Design the cross member that guides both wheel legs at one end of a field robot whose track is adjustable. Measured from the robot's centre line, it hangs under two frame members 40 mm wide, centred at ±490 mm. A 70 mm square tube slides in from each end. Its inner end stands at 20 mm when the track is narrow and at 395 mm when wide, and a plate on the leg comes in to 599 mm. Clamping discs 45 mm across press on each sliding tube from below and from one side, at 430 and 515 mm. In a rut each wheel pushes up with 3 kN, at up to 1275 mm. Mud and rain are normal; 100 are needed a year.

A closed square section guides the sliding tube and resists its twist, so I use stock 80 × 80 × 3 tube in S235. Its 74 mm bore leaves 2 mm a side round the slide, room for the tube's weld seam and mill tolerance; the clamps take up the play.

It is sawn to 1180 mm, which stops 9 mm short of the leg's plate at the narrowest track.

Eight 46 mm holes, four below and four in one side, let the discs through to the slide. They also make the weakest section. With both legs fully out, the beam carries 3 kN × 785 mm = 2.4 kN m at the inner holes, or roughly 205 MPa against a yield of 235 MPa. That margin is thin, so the clamps' mounts should be welded over the holes and stiffen them. The holes are drilled in a jig, and the beam is welded and coated with the frame.

CAD program (FreeCAD, mm):

```python
"""Axle beam."""

import FreeCAD as App
import Part
from FreeCAD import Vector

TUBE_R = 6
BEAM, BEAM_WALL, BEAM_END = 80, 3, 590
CLAMPS = (430, 515)
PUCK_SEAT = (46, 7)

UP = Vector(0, 0, 1)
HOLES = [
    *[(Vector(s * x, 0, -BEAM / 2), UP) for x in CLAMPS for s in (-1, 1)],
    *[(Vector(s * x, BEAM / 2, 0), Vector(0, -1, 0)) for x in CLAMPS for s in (-1, 1)],
]


def rounded_bar(length, w, r):
    bar = Part.makeBox(length, w, w, Vector(-length / 2, -w / 2, -w / 2))
    return bar.makeFillet(r, [e for e in bar.Edges if e.BoundBox.XLength > length / 2])


outside = rounded_bar(2 * BEAM_END, BEAM, TUBE_R)
inside = rounded_bar(2 * BEAM_END, BEAM - 2 * BEAM_WALL, TUBE_R - BEAM_WALL)
result = outside.cut(inside)

for mouth, way in HOLES:
    result = result.cut(Part.makeCylinder(PUCK_SEAT[0] / 2, BEAM_WALL, mouth, way))

result = result.removeSplitter()
Part.show(result)
```
